The free end of a reactor's exhaust line hangs below the chamber floor and must be held at a fixed distance from it.

- Upper face: the floor's flat underside, with an M8 thread
- Lower face: a flat aluminium block, 36 mm below, with a 9 mm hole on the thread's axis
- The hole lies 11 mm from the block's end, and nothing may stand out past that end
- An M8 screw runs from the block into the floor and is tightened to about 15 kN; the line's weight is small beside this
- Dry, warm surroundings
- One per reactor, 40 reactors a year

What the joint lacks is a stiff spacer that the screw can pull against. A turned sleeve of 304 stainless, 36 mm long, gives that with two faces squared in the lathe.

The bore is 9 mm, the usual clearance for M8, so the screw centres it to about 0.5 mm. A 22 mm outside would just reach the end of the block, 11 mm from the axis, but only when all is centred. The screw has another 0.5 mm of play in the block's hole, so such a sleeve could stand out past the end by 1 mm. The outside is therefore 18 mm: it reaches 9 + 1 = 10 mm from the hole's axis at the worst, and stays inside the end however the parts lie.

Its section is π/4 × (18² − 9²) = 191 mm². At 15 kN the stress is 79 MPa, well below the steel's yield. The same 79 MPa presses on the aluminium block, which also bears it. A 12 mm sleeve would have only 49 mm² and press with about 300 MPa, which would mark the block.

The model, in build123d:

```python
"""Throttle hanger."""

from build123d import *

FLOOR_Z = 110
YOKE_TOP = 74
HANGER_D = 18  # stays inside the block's end, with all the screw's play
CUT = Mode.SUBTRACT
CLEARANCE = {3: 3.4, 4: 4.5, 5: 5.5, 6: 6.6, 8: 9}


def disc(d, zs, mode=Mode.ADD, at=((0, 0),), bore=0):
    with BuildSketch(Plane.XY.offset(zs[0])) as plan:
        with Locations(*at):
            Circle(d / 2)
            if bore:
                Circle(bore / 2, mode=CUT)
    extrude(plan.sketch, amount=zs[1] - zs[0], mode=mode)


d = HANGER_D
bore = CLEARANCE[8]
length = FLOOR_Z - YOKE_TOP

with BuildPart() as tube:
    disc(d, (0, length), bore=bore)

result = tube.part
```
